At the temple, a goggle's eyecup is slit and pulled shut by a screw. Above the slit we need a bracket to carry the post that the screw enters. The head strap hooks onto the same post.

Datum: the slit's middle, on the wall's outer face.

- The post's axis is upright, 6.8 mm out from the wall. The post is 4 mm across, and its upper shoulder sits at height 2.8 mm. Above the shoulder is a 3 mm spigot that can be flared over 1 mm of metal.
- The wall is 0.5 mm hard brass. It is flat for 4.6 mm ahead of and behind the post's axis, between the lens rim and the cushion.
- The strap hook pulls at height 0.75 mm: 50 N at worst, level, 41° rearward of straight out. Assume that the post's lower end gives no help.

Painted, salt air. 60,000 a year, the same for left and right.

The load hangs below the bracket and tries to peel it off the wall, so the foot goes upward, away from the slit. An L bent from 1 mm half-hard brass strip does this, blanked and formed in a die at 60,000 a year.

Its arm lies at 2.8 to 3.8 mm, right on the post's shoulder, with a 3.1 mm hole for the spigot. The arm tapers to a rounded tip 2.8 mm beyond the post's axis, which leaves 1.25 mm of metal outside the hole.

The foot is 9 mm wide, nearly all of the flat, and ends 9.4 mm up. Two 1.6 mm holes for rivets sit at 7.1 mm, 4.6 mm apart and clear of the bend. The outward part of the pull is 38 N. At the rivets it gives 38 x 6.35/((9 - 3.2) x 1²/6) = about 250 MPa in bending. The rearward part, 33 N, also twists the foot: 3 x 33 x 6.3/((9 - 3.2) x 1²) = about 108 MPa in shear. Together they make √(250² + 3 x 108²) = about 310 MPa, against a yield of about 330. It holds, with little to spare.

Being symmetrical, it fits both sides.

CAD program (CadQuery, mm):

```python
"""Upper lug."""

import cadquery as cq

SLIT = 1.5  # between the cup's two ends at the temple: the screw's take-up
T = 1
BEND_R = 0.8
RIVET_HOLE = 1.6
RIVET_PITCH = 4.6
LUG_W = 9
LUG_L = 9.4
LUG_TIP = 2.8
LUG_EYE = 6.8
LUG_RIVET = 7.1
POST_L = 4.1
SPIGOT_HOLE = 3.1
LUG_GAP = POST_L + SLIT


def both_edges(*corners):
    """An outline of corners (x, y) from its upper half."""
    return [*corners, *[(x, -y) for x, y in corners[::-1]]]


LUG_Y = (LUG_GAP + T) / 2
LUG_END = LUG_EYE + LUG_TIP

strip = (
    cq.Workplane("XY")
    .workplane(offset=-LUG_W / 2)
    .polyline([
        (0, LUG_L),
        (0, LUG_Y - T / 2),
        (LUG_END, LUG_Y - T / 2),
        (LUG_END, LUG_Y + T / 2),
        (T, LUG_Y + T / 2),
        (T, LUG_L),
    ])
    .close()
    .extrude(LUG_W)
)
strip = strip.edges("|Z").edges(cq.selectors.NearestToPointSelector((0, LUG_Y - T / 2, 0))).fillet(BEND_R + T)
strip = strip.edges("|Z").edges(cq.selectors.NearestToPointSelector((T, LUG_Y + T / 2, 0))).fillet(BEND_R)

lug_outline = (
    cq.Workplane("XZ")
    .polyline(both_edges((-1, LUG_W / 2), (T + BEND_R + 1, LUG_W / 2), (LUG_END, LUG_TIP * 0.8)))
    .close()
    .extrude(-2 * LUG_L)
    .edges("|Y").edges(">>X[1]").fillet(2)
    .edges("|Y").edges(">X").fillet(LUG_TIP - 0.2)
)

spigot_hole = cq.Workplane("XZ").center(LUG_EYE, 0).circle(SPIGOT_HOLE / 2).extrude(-LUG_L)
rivet_holes = (
    cq.Workplane("YZ")
    .pushPoints([(LUG_RIVET, side * RIVET_PITCH / 2) for side in (1, -1)])
    .circle(RIVET_HOLE / 2)
    .extrude(T)
)

result = strip.intersect(lug_outline).cut(spigot_hole).cut(rivet_holes)
```
